A toy quadcopter holds its height by a pressure sensor on its circuit board. Gusts from the propellers inside the housing disturb the reading, so the sensor needs a shield that still lets slow pressure changes through.

- The sensor is a surface-mounted package, about 1 mm high, with its port on top.
- Straight above it, the housing has a round boss, 5.8 mm across with a 3.9 mm hole in its end. The boss's end is 5.8 mm above the board's face.
- The shield comes off with the housing when the aircraft is opened, and must leave no residue on the port.
- It may not load the board noticeably.
- Temperature 0 to 40 °C.
- 200,000 a year.

Open-cell foam does both jobs: it slows gusts and passes static pressure. The pad is 6 mm thick in a 5.8 mm gap, so it is squeezed by 0.2 mm against the board and about 1.2 mm over the sensor. At these sizes that closes the gap all round, and it hardly loads the board. Foam sheet varies by about 0.5 mm, though. A pad of 5.5 mm stands 0.3 mm off the board, but it still presses on the sensor by about 0.7 mm, so the port stays covered.

It is 7 x 7 mm, which covers the whole end of the boss with 0.6 mm to spare each side, so placing it by hand is easy. Adhesive goes on the upper face only. The pad then stays with the housing, and the face on the port is bare and can breathe. The corners stand out past the round boss and are stuck to nothing; with a radius of 1 mm they are less likely to snag or tear. Die cutting from backed sheet gives the outline in one stroke.

CAD program (build123d, mm):

```python
"""Barometer pad."""

from build123d import *

FOAM = (7, 7, 6)
FOAM_CORNER = 1


def shape(points, r=0, inset=0):
    """A polygon, drawn in by inset, with its corners rounded."""
    with BuildSketch() as sketch:
        with BuildLine():
            Polyline(*points, close=True)
        make_face()
        if inset:
            offset(amount=-inset, kind=Kind.INTERSECTION)
        if r:
            fillet(sketch.vertices(), r)
    return sketch.sketch


def rect(x0, x1, y0, y1, r=0):
    return shape([(x0, y0), (x1, y0), (x1, y1), (x0, y1)], r)


def centred(w, h, r=0):
    return rect(-w / 2, w / 2, -h / 2, h / 2, r)


with BuildPart() as foam:
    extrude(centred(*FOAM[:2], FOAM_CORNER), FOAM[2], dir=(0, 0, 1))

result = foam.part
```
